The lower end of a light tension spring, which closes a safety shutter, needs a fixed point on the inside of a steel wall 3 mm thick with a 3 mm hole. The spring runs parallel to the wall, with its axis 3.5 mm away from it; its open hook is of 0.6 mm wire, 4.8 mm across inside, pulls with about 6 N and must not wander along the part or slip off as the shutter moves 26 mm. A sliding plate passes 13.5 mm from the wall, and 8,000 parts are needed a year.

With a pull of only 6 N, strength does not set the size: 6 N at 3.5 mm bends the 3 mm root with about 8 MPa. Soft cold-heading steel, zinc plated, is ample, and at 8,000 a year heading forms spigot, shank and head without cutting chips. The neck is an undercut, which no heading die would release, so it is rolled in afterwards, again without chips.

A spigot of 3.06 mm is pressed into the 3 mm hole and fills the thickness of the wall. The 4 mm shank forms a shoulder against the wall, which sets the pin's depth.

The hook lies in a neck, 3.3 mm across and 1 mm wide, which is centred 3.5 mm from the wall, on the spring's axis. The spring's 6 mm coils clear the wall by only 0.5 mm, so the neck has to keep the hook in its place: a neck 1.9 mm wide, centred 3 mm from the wall, lets it slide 1.15 mm towards the wall, and the coils then rub on it. In the 1 mm neck the hook has 0.2 mm of play to either side, and the coils stay 0.3 mm clear. If the hook should jump out of the neck, the 6.5 mm head still holds it, since the hook is only 4.8 mm wide inside.

The whole pin stands 8.8 mm out from the wall and clears the sliding plate by 4.7 mm.

The model, in build123d:

```python
"""Anchor pin. Takes a spring's hook in its neck."""

from math import atan2, cos, degrees, dist, radians, sin, tan
from build123d import *

TIGHT = 0.03  # interference of the pressed spigot, on the radius
ANCHOR_NECK = 3.3


def polar(centre, radius, angle):
    return centre[0] + radius * cos(radians(angle)), centre[1] + radius * sin(radians(angle))


def heading(a, b):
    return degrees(atan2(b[1] - a[1], b[0] - a[0]))


CUT = Mode.SUBTRACT


def outline(*corners):
    """A polygon; a third number rounds that corner."""
    runs = []
    for before, corner, after in zip(corners[-1:] + corners[:-1], corners, corners[1:] + corners[:1]):
        point, radius = corner[:2], corner[2] if len(corner) > 2 else 0
        turn = (heading(point, after) - heading(before, point) + 180) % 360 - 180
        back = radius * tan(radians(abs(turn) / 2))
        runs.append((polar(point, back, heading(point, before)), polar(point, back, heading(point, after)), -radius if turn > 0 else radius))
    with BuildSketch(mode=Mode.PRIVATE) as sketch:
        with BuildLine():
            for (start, end, radius), following in zip(runs, runs[1:] + runs[:1]):
                if radius:
                    RadiusArc(start, end, radius)
                if dist(end, following[0]) > 1e-6:
                    Line(end, following[0])
        make_face()
    return sketch.sketch


def turned(*corners, mode=Mode.ADD):
    """Revolves a (radius, z) outline about z."""
    revolve(Plane.XZ * outline(*corners).face(), Axis.Z, mode=mode)


def stepped(start, *steps, lead=0.4):
    """A shaft along z from (diameter, end) steps, with a lead-in at both ends."""
    corners, z = [], start
    for diameter, end in steps:
        corners += [(diameter / 2, z), (diameter / 2, end)]
        z = end
    first, last = corners[0][0], corners[-1][0]
    turned((0, start), (first - lead, start), (first, start + lead), *corners[1:-1], (last, z - lead), (last - lead, z), (0, z))


def necks(d, wide, *middles):
    """Each holds a spring's hook."""
    for z in middles:
        turned((d / 2, z - wide / 2), (d, z - wide / 2), (d, z + wide / 2), (d / 2, z + wide / 2), mode=CUT)


with BuildPart() as pin:
    stepped(-3, (3 + 2 * TIGHT, 0), (4, 7.5), (6.5, 8.8), lead=0.3)
    necks(ANCHOR_NECK, 1, 3.5)  # on the spring's axis; its coils clear the wall by only 0.5

result = pin.part
```
